Each rotor arm of our hoverbike is a rectangular tube, 30 mm wide with 1.5 mm walls, clamped at its root between two 1.9 mm plates that stand 30.3 mm apart. Two M8 bolts, 100 mm apart, go through plates and tube. I need the piece that lets us tighten these bolts hard without crushing the tube.

The tube's holes are 12 mm in both walls; the plates' are 8.4 mm. A rotor's peak thrust of 280 N acts 435 mm beyond the nearer bolt, which puts 1.5 kN across that bolt. The joint shakes whenever the rotors turn, and it is undone for service.

There are 32 in a craft, so 160 a year.

Round the bolt goes a plain bush, turned from 6061-T6 bar: 11.9 mm outside, to slip into the 12 mm holes, and 8.4 mm inside, to pass the M8.

The length matters most. At 29.8 mm it is 0.2 mm shorter than the tube is wide. The plates first close their play and grip the tube's walls; after a slight squeeze they land on the bush, which takes the rest of the bolt's pull. A bush of 30 mm or more could keep the plates off the tube and leave the arm loose.

The bush also limits how hard the bolts may be tightened. Its chamfered end has a face of π/4 × (11.3² − 8.4²) = 45 mm². A class 8.8 M8 at its usual 25 N·m pulls about 17 kN, which is 380 MPa on that face; 6061-T6 yields at about 240. So tighten these bolts to 12 N·m, on top of the drag of their lock nuts. That pulls about 7.5 kN with dry threads and 10 kN with oiled ones, at most 222 MPa on the bush. With a friction of 0.2, its two ends then hold 2 × 0.2 × 7.5 = 3 kN, twice the load across the bolt.

The large outside also spreads the sideways load. With 1.5 kN on two 1.5 mm walls, the bearing pressure is 1,500 / (2 × 1.5 × 11.9) = 42 MPa; a bare 8 mm bolt would give 62.

One end has a 0.3 mm chamfer to lead it into the holes.

CAD program (CadQuery, mm):

```python
"""Arm sleeve."""

import cadquery as cq

ARM_W = 30
SLEEVES = {8: (12, 8.4), 5: (8, 5.3)}  # a crush sleeve stands round each bolt through a tube: its hole and its bore
ARM_SLEEVE_L = ARM_W - 0.2  # so that the gussets grip the arm


def sleeve_outside(bolt, length):
    d = SLEEVES[bolt][0] - 0.1
    return [(d - 0.6, length), (d, length - 0.3), (d, 0)]


def turned(*profile):
    """A solid of revolution from (diameter, z) corners."""
    return (
        cq.Workplane("XZ")
        .polyline([(d / 2, z) for d, z in profile])
        .close()
        .revolve(360, (0, 0), (0, 1))
    )


bolt = 8
length = ARM_SLEEVE_L

result = turned(*sleeve_outside(bolt, length), (SLEEVES[bolt][1], 0), (SLEEVES[bolt][1], length))
```
